Rear half of a toy robot's white head; the front half meets it at y = 0. Datum: the head's upright axis, z from the floor, y rearward.

Skin, radius at z: 20.5 at 152.5, 25 at 157, 29.3 at 163, 33 at 171, 34 at 180, 32.7 at 190, 28.3 at 198, 20 at 204.6, 10 at 207.6, 0 at 208.3. The front half's lip stands 1.2 mm past the seam, 1 to 1.9 mm inside the skin. Its bosses for 2.6 x 8 screws end at y 0, x ±22, z 192.

The body's collar is split at y = 0, and its halves close round the neck of the finished head. It is bored 34.2, with a ledge bored 29.6 from z 144 to 146.1 and a key 2.6 wide under it at x 0. Ear caps have 15 mm spigots at z 178 and seat at x ±34.8. Crown pegs, 2.5 mm, stand upright at x ±10, y 0. Wires pass through the neck. Load: 67 N from behind or upward. 100,000 a year.

The neck, the ear caps and the crown's pegs all lie on the plane y = 0, so this half carries half of each seat and closes on the front half from behind. I mould it in white ABS with a 2 mm wall, drawn along y.

The neck has a groove 2.3 mm deep, which the ledge enters as the collar's halves close round it, so the head needs no fastener of its own there. The flange under the groove is about 1.9 mm thick, and 67 N upward shears it at under 1 MPa, even if this half takes it alone. A 2.8 mm gap in it takes the key. The neck is hollow for the wires.

A rebate 1.3 mm deep along the seam takes the front half's lip. The two screws sit in wells 5.3 mm across, open to the rear, with a 2 mm floor at the seam; that leaves 6 mm of screw for the front half. Fluted bosses bring the round skin out to nearly flat seats for the ear caps.

The part in build123d (millimetres):

```python
"""Helmet rear."""

import math
from functools import cache
from build123d import *

FRONT, REAR = -1, 1  # the two sides of a seam, along y
LEFT, RIGHT = 1, -1  # the robot's own sides, along x
PLAY = 0.1  # between mouldings that sit in each other
GLUE = 0.05  # bond line
SCREW_CLEAR = 2.9
SCREW_WELL = 5.3
WELL_WALL, WELL_FLOOR = 1.2, 2
PEG_D = 2.5  # pegs of the trim pieces
WALL, LIP_H = 2, 1.2
DOME = ((20.5, 152.5), (25, 157), (29.3, 163), (33, 171), (34, 180), (32.7, 190), (28.3, 198), (20, 204.6), (10, 207.6), (0, 208.3))
NECK_D, NECK_Z, NECK_KEY, LEDGE_W, LEDGE_T = 34, 144, 2.8, 2.3, 2.2  # a ledge in the collar enters a groove all round the neck
HELMET_SCREW = (22, 192)
CROWN_PEG_X = 10
CROWN_PEG_Z = 204.5
EAR_Z = 178
EAR_X = 34.8
EAR_D = 23.5
EAR_BOSS = 31
EAR_SPIGOT = 15
EAR_FLUTES = (-60, -36, -12, 12, 36, 60)


def sided(points, side):
    return [(side * x, *rest) for x, *rest in points]


def pair(*points):
    """Each place on the left and on the right."""
    return [*sided(points, LEFT), *sided(points, RIGHT)]


def square(x, z, wide, high):
    return [(x + i * wide / 2, z + k * high / 2) for i, k in ((-1, -1), (1, -1), (1, 1), (-1, 1))]


def polar(radius, degrees):
    return radius * math.cos(math.radians(degrees)), radius * math.sin(math.radians(degrees))


def grown(points, by):
    """The closed outline, moved outward."""
    ring = list(zip(points, [*points[1:], points[0]]))
    turn = math.copysign(1, sum(a[0] * b[1] - a[1] * b[0] for a, b in ring))
    normals = [Vector(b[1] - a[1], a[0] - b[0]).normalized() * turn for a, b in ring]
    moves = [(m + n) * (by / (1 + m.dot(n))) for m, n in zip([normals[-1], *normals], normals)]
    return [(x + move.X, z + move.Y) for (x, z), move in zip(points, moves)]


def beside(points, by):
    """The open curve, moved to its right."""
    ways = [Vector(points[min(k + 1, len(points) - 1)]) - Vector(points[max(k - 1, 0)]) for k in range(len(points))]
    return [(x + by * way.Y / way.length, z - by * way.X / way.length) for (x, z), way in zip(points, ways)]


def outline(points, y, curve=None):
    """A closed wire through (x, z) at y; curve: "arcs" through three points each, or "drop" with a point where it starts."""
    points = [Vector(x, y, z) for x, z in points]
    if curve == "arcs":
        return Wire([Edge.make_three_point_arc(*(points + points)[k:k + 3]) for k in range(0, len(points), 2)])
    if curve == "drop":
        return Wire(Edge.make_spline([*points, points[0]]))
    return Wire.make_polygon(points)


def taper(points, y0, y1, draft=1.0, curve=None):
    """The outline at y0, drawn to y1 and narrowing by the draft."""
    narrow = grown(points, -abs(y1 - y0) * math.tan(math.radians(draft)))
    return Solid.make_loft([outline(points, y0, curve), outline(narrow, y1, curve)], ruled=True)


def post(x, z, d, y0, y1, draft=0.6):
    """A round boss or core pin of diameter d at y0, narrowing toward y1; a negative draft widens it."""
    plane, length = Plane((x, y0, z), (1, 0, 0), (0, y1 - y0, 0)), abs(y1 - y0)
    if not draft:
        return Solid.make_cylinder(d / 2, length, plane)
    return Solid.make_cone(d / 2, d / 2 - length * math.tan(math.radians(draft)), length, plane)


def turned(profile, plane=Plane.XY, arc=360):
    """The profile (radius, height) revolved about the plane's normal."""
    return Solid.revolve(Face(Wire.make_polygon([plane.from_local_coords((r, 0, h)) for r, h in profile])), arc, Axis(plane.origin, plane.z_dir))


def half_turned(profile, origin, axis, side):
    """The half of a turned shape that lies on that side of y = 0."""
    return turned(profile, Plane(origin, Vector(0, side, 0).cross(Vector(axis)), axis), 180)


def seam_step(shape, outer, inner, y):
    """A strip along the seam between two offsets of shape(FRONT, offset), from y = 0 to y: a lip, or the rebate for it."""
    faces = [max((f for f in shape(FRONT, offset).faces() if f.geom_type == GeomType.PLANE and abs(f.center().Y) < 1e-3), key=lambda f: f.area)
             for offset in (outer, inner)]
    return Solid.extrude(Face(faces[0].outer_wire(), [faces[1].outer_wire()]), (0, y, 0))


def rebate(shape):
    return seam_step(shape, PLAY - WALL / 2, -WALL - 2 * PLAY, LIP_H + PLAY)


def screw_well(x, z, d, clear, floor, top):
    """The counterbore of a screw whose head bears at y = floor, open toward y = top, with its hole through the floor."""
    up = math.copysign(1, top - floor)
    return [post(x, z, d, floor, top, -0.6), post(x, z, clear, floor + up * 0.5, floor - up * (WELL_FLOOR + 0.5), 0)]


@cache
def dome(side, offset=0.0):
    """The head's skin moved outward by offset: the half on one side of y = 0, or all of it for side 0."""
    profile = [Vector(r, 0, z) for r, z in beside([*DOME, (-DOME[-2][0], DOME[-2][1])], offset)[:-1]]
    foot = Vector(0, 0, DOME[0][1] - 2 - offset)
    skin = Edge.make_spline(profile, [profile[1] - profile[0], Vector(-1, 0, 0)])
    section = Face(Wire([skin, Edge.make_line(profile[-1], foot), Edge.make_line(foot, profile[0])]))
    return Solid.revolve(section.rotate(Axis.Z, {FRONT: 180, REAR: 0, 0: 90}[side]), 180 if side else 360, Axis.Z)


def head_openings():
    """Bores that lie in the helmet's seam: neck, ears and the crown's pegs."""
    r = EAR_SPIGOT / 2 + GLUE
    ear = [(0, EAR_X + 1.5), (r, EAR_X + 1), (r, EAR_X - 1.8), (EAR_D / 2 - 1, EAR_X - 2.1), (EAR_BOSS / 2 - 1.5, EAR_X - 8), (0, EAR_X - 8)]
    bore, step = NECK_D / 2 - 1.7, NECK_Z + LEDGE_T + WALL
    neck = [(0, NECK_Z - 3), (bore - LEDGE_W, NECK_Z - 2.5), (bore - LEDGE_W, step - 0.1), (bore, step + 0.1), (bore, NECK_Z + 11), (0, NECK_Z + 11)]
    peg = [(0, CROWN_PEG_Z - 1), (PEG_D / 2 + GLUE, CROWN_PEG_Z - 1), (PEG_D / 2 + GLUE, CROWN_PEG_Z + 4), (0, CROWN_PEG_Z + 4.2)]
    return [*(turned(ear, Plane((0, 0, EAR_Z), (0, 1, 0), (s, 0, 0))) for s in (LEFT, RIGHT)), turned(neck, Plane.XY.rotated((0, 0, 90))),
            *(turned(peg, Plane((s * CROWN_PEG_X, 0, 0), (0, 1, 0), (0, 0, 1))) for s in (LEFT, RIGHT))]


def helmet_blank(side):
    """Half the helmet, still solid, with its grooved neck and fluted ear bosses."""
    r, under, over = NECK_D / 2, NECK_Z - PLAY, NECK_Z + LEDGE_T
    neck = [(0, under - 2.3), (r, under - 1.9), (r, under - 0.1), (r - LEDGE_W, under), (r - LEDGE_W, over - 0.05), (r, over + 0.05), (r, NECK_Z + 10), (0, NECK_Z + 10)]
    ear = [(0, EAR_X), (EAR_SPIGOT / 2 - 0.5, EAR_X), (EAR_D / 2 + 0.7, EAR_X - 0.4), (EAR_BOSS / 2, EAR_X - 6), (0, EAR_X - 6)]
    with BuildPart() as boss:
        add(half_turned(ear, (0, 0, EAR_Z), (1, 0, 0), side))
        for angle in EAR_FLUTES:
            (near, low), (far, high) = polar(EAR_D / 2 + 0.1, angle), polar(EAR_BOSS / 2 - 0.5, angle)
            start, end = Vector(EAR_X, side * near, EAR_Z + low), Vector(EAR_X - 6.1, side * far, EAR_Z + high)
            add(Solid.extrude(Face(Wire.make_polygon([p + Vector(0, 0, up) for p, up in ((start, -0.35), (end, -0.35), (end, 0.35), (start, 0.35))])),
                              (0, side * 4, 0)), mode=Mode.SUBTRACT)
    with BuildPart() as blank:
        add([dome(side), half_turned(neck, (0, 0, 0), (0, 0, 1), side), boss.part, boss.part.mirror(Plane.YZ)])
    return blank.part


def keyway(side):
    """The gap in the neck's flange for the body's key."""
    return taper(square(0, NECK_Z - 1.5, NECK_KEY, 4), side * (NECK_D / 2 - LEDGE_W + 2 * PLAY), side * 25, 0)


wells = [post(x, z, SCREW_WELL + 2 * WELL_WALL, 0, 40, -0.6) for x, z in pair(HELMET_SCREW)]
with BuildPart() as helmet:
    add(helmet_blank(REAR))
    add(dome(REAR, -WALL).cut(*wells), mode=Mode.SUBTRACT)
    add(rebate(dome), mode=Mode.SUBTRACT)
    add([*head_openings(), keyway(REAR)], mode=Mode.SUBTRACT)
    add([cut for x, z in pair(HELMET_SCREW) for cut in screw_well(x, z, SCREW_WELL, SCREW_CLEAR, WELL_FLOOR, 40)], mode=Mode.SUBTRACT)

result = helmet.part
```
